A CR2032 cell in a hand gauge needs a spring contact on the rim of its can. The cell, 19.7 to 20 mm across, is pushed straight into its 20.2 mm well from the open side, and the contact must give way without being bent for good. Its mounting boss has a 1.7 mm screw 14.5 mm from the cell's axis; the can's rim lies 2.5 to 5.4 mm from the boss's face, toward the open side, behind a slot 4.4 mm wide in the well's wall. A lead is soldered on beyond the screw, and the current is at most 10 mA; 30,000 are needed a year.

The edge of the can meets the contact first, so the contact needs a ramp as well as a spring. A strip 4 mm wide, for the 4.4 mm slot, runs from the screw toward the cell and turns down into a 3.2 mm leg that leans 15° inward. The leg touches the rim about 3.7 mm from the boss's face, well within the can's height. Below that the foot bends 55° back, away from the cell, so an entering cell meets a slope and pushes the leg aside.

Phosphor bronze only 0.15 mm thick lets so short a leg bend and recover. The lean is set by the smallest cell: a 19.7 mm cell that lies against the far side of its well has its rim 9.6 mm from the cell's axis. A leg that leans only 5° reaches to 9.97 mm and would miss it by 0.37 mm. At 15° the free leg reaches to 9.42 mm, and presses on the smallest cell with about 0.6 N. A 20 mm cell held against the slot pushes it back by 0.68 mm, which stresses it to about 560 MPa, so the strip must be of spring temper, with a yield strength above 600 MPa; the force is to be tested. The model below shows the contact free, with no cell in the well.

The bends have a 0.6 mm inside radius, four times the thickness. A 1.8 mm hole takes the screw, and a 3.5 mm tail behind it takes the lead. The strip is stamped, bent and nickel-plated.

The part in CadQuery (millimetres):

```python
"""Plus contact, drawn free, as it is formed. The screw's axis is at x = 0, the cell's at x = 14.5, and the boss's face at z = 0; the well's open side is down."""

import math

import cadquery as cq

CONTACT_W, CONTACT_TAIL, CONTACT_BEND, CONTACT_HOLE = 4, 3.5, 0.6, 1.8
PLUS_T = 0.15
PLUS_PATH = [(3.5, -75), (3.2, -55), (1.2, 0)]  # presses on the rim of the can; screwed down close to its leg, which the cell pushes aside as it goes in


def bent_side(path, thickness, radius, tail, offset):
    """Points along one side of the strip: its start, then start, middle and end of each bend, then its tip."""
    x, z, heading = path[0][0], thickness / 2, 0
    points = [(-tail, z + offset)]
    for (_, angle), (length, _) in zip(path, path[1:]):
        r = math.copysign(radius + thickness / 2, angle)
        a = math.radians(heading)
        cx, cz = x - r * math.sin(a), z + r * math.cos(a)
        for turn in (0, angle / 2, angle):
            a = math.radians(heading + turn)
            points.append((cx - (offset - r) * math.sin(a), cz + (offset - r) * math.cos(a)))
        heading += angle
        x = cx + r * math.sin(a) + length * math.cos(a)
        z = cz - r * math.cos(a) + length * math.sin(a)
    a = math.radians(heading)
    points.append((x - offset * math.sin(a), z + offset * math.cos(a)))
    return points


def bent(path, thickness, width, radius, tail=0):
    """A bent strip that starts along x, its underside on z = 0."""
    top = bent_side(path, thickness, radius, tail, thickness / 2)
    bottom = bent_side(path, thickness, radius, tail, -thickness / 2)
    outline = cq.Workplane("XZ").moveTo(*bottom[0])
    for points in (top, bottom[::-1]):
        outline = outline.lineTo(*points[0])
        for i in range(1, len(points) - 1, 3):
            outline = outline.lineTo(*points[i]).threePointArc(points[i + 1], points[i + 2])
        outline = outline.lineTo(*points[-1])
    return outline.close().extrude(width / 2, both=True)


path = PLUS_PATH
thickness = PLUS_T

strip = bent(path, thickness, CONTACT_W, CONTACT_BEND, CONTACT_TAIL)
hole = cq.Workplane("XY").circle(CONTACT_HOLE / 2).extrude(thickness, both=True)

result = strip.cut(hole)
```
